- Tensions a toothed belt inside a robot arm by pushing the motor's sliding plate.
- It stands on a post with an M5 thread in its top. Datum: that thread's axis and the post's top face.
- The plate is 6 mm thick, and its underside lies level with the post's top. At mid-travel its straight edge is 9 mm from the axis, and it must be pushed 3 mm either way.
- The belt pulls the plate back against the piece with up to 1000 N.
- The fitter reaches it only from above, with an open spanner in one hand and a hexagon key in the other. Once set, it must stay put through constant reversals.
- Set at assembly and after a belt change; indoors, some grease.
- 3,000 a year.

A round piece on an off-centre screw gives fine adjustment and locks with the same screw. The travel sets the hole: 3 mm off centre moves the plate 3 mm each way. At mid-travel the offset lies across the push, so the radius must equal the 9 mm gap, which makes the piece 18 mm in diameter. Holding 1000 N there takes 1000 N × 3 mm = 3 N m at most. Turning against it also meets friction at the rim and in the hole, with a coefficient of 0.15 some 1000 N × 0.15 × (9 + 2.75) mm = 1.8 N m. The fitter thus needs about 4.8 N m, still a light pull on a spanner.

The height is 10 mm. The lower 6 mm face the plate, and two flats, 14 mm apart and 3.5 mm deep, stand clear above it. The screw's 8.5 mm head stays within their width, so spanner and key work at the same time. At its thinnest, 3.25 mm of metal remains beside the hole.

It is turned from free-cutting bar and parted off, then gets its flats and hole on the mill. Steel keeps the narrow line of contact from wearing a dent, and zinc plating keeps off rust.

The model, in FreeCAD:

```python
"""Belt eccentric. Turned by its flats about the screw, it pushes a motor's plate to tension the belt: about 4.8 N m give 1000 N.
z = 0 lies on the post's top. The origin is the round's centre; the axis of the post's thread stands at x = 3."""

import FreeCAD as App
import Part
from FreeCAD import Vector

METRIC = {3: (0.5, 2.5, 3.4, 5.5, 2.5), 4: (0.7, 3.3, 4.5, 7, 3), 5: (0.8, 4.2, 5.5, 8.5, 4), 6: (1, 5, 6.6, 10, 5), 8: (1.25, 6.8, 9, 13, 6),
          10: (1.5, 8.5, 11, 16, 8), 12: (1.75, 10.2, 13.5, 18, 10)}
LEAD_IN = 0.5  # chamfer on the lower edge
MOTOR_SLOT = 6
ECCENTRIC, ECCENTRIC_HEIGHT, ECCENTRIC_THROW, ECCENTRIC_FLATS = 18, 10, MOTOR_SLOT / 2, (14, 3.5)  # it pushes a motor's plate along its slots


def half_section(*points):
    """A profile of (radius, z), to be revolved about z."""
    return Part.Face(Part.makePolygon([Vector(r, 0, z) for r, z in points + points[:1]]))


def rod(diameter, low, high, x=0, y=0):
    return Part.makeCylinder(diameter / 2, high - low, Vector(x, y, low))


def block(x0, x1, y0, y1, z0, z1):
    return Part.makeBox(x1 - x0, y1 - y0, z1 - z0, Vector(x0, y0, z0))


r, c, (across, depth) = ECCENTRIC / 2, LEAD_IN, ECCENTRIC_FLATS
profile = half_section((0, 0), (r - c, 0), (r, c), (r, ECCENTRIC_HEIGHT), (0, ECCENTRIC_HEIGHT))
eccentric = profile.revolve(Vector(0, 0, 0), Vector(0, 0, 1), 360)
for side in (-1, 1):
    eccentric = eccentric.cut(block(-r, r, *sorted((side * across / 2, side * r)), ECCENTRIC_HEIGHT - depth, ECCENTRIC_HEIGHT))
eccentric = eccentric.cut(rod(METRIC[5][2], 0, ECCENTRIC_HEIGHT, ECCENTRIC_THROW))

result = eccentric.removeSplitter()
Part.show(result)
```
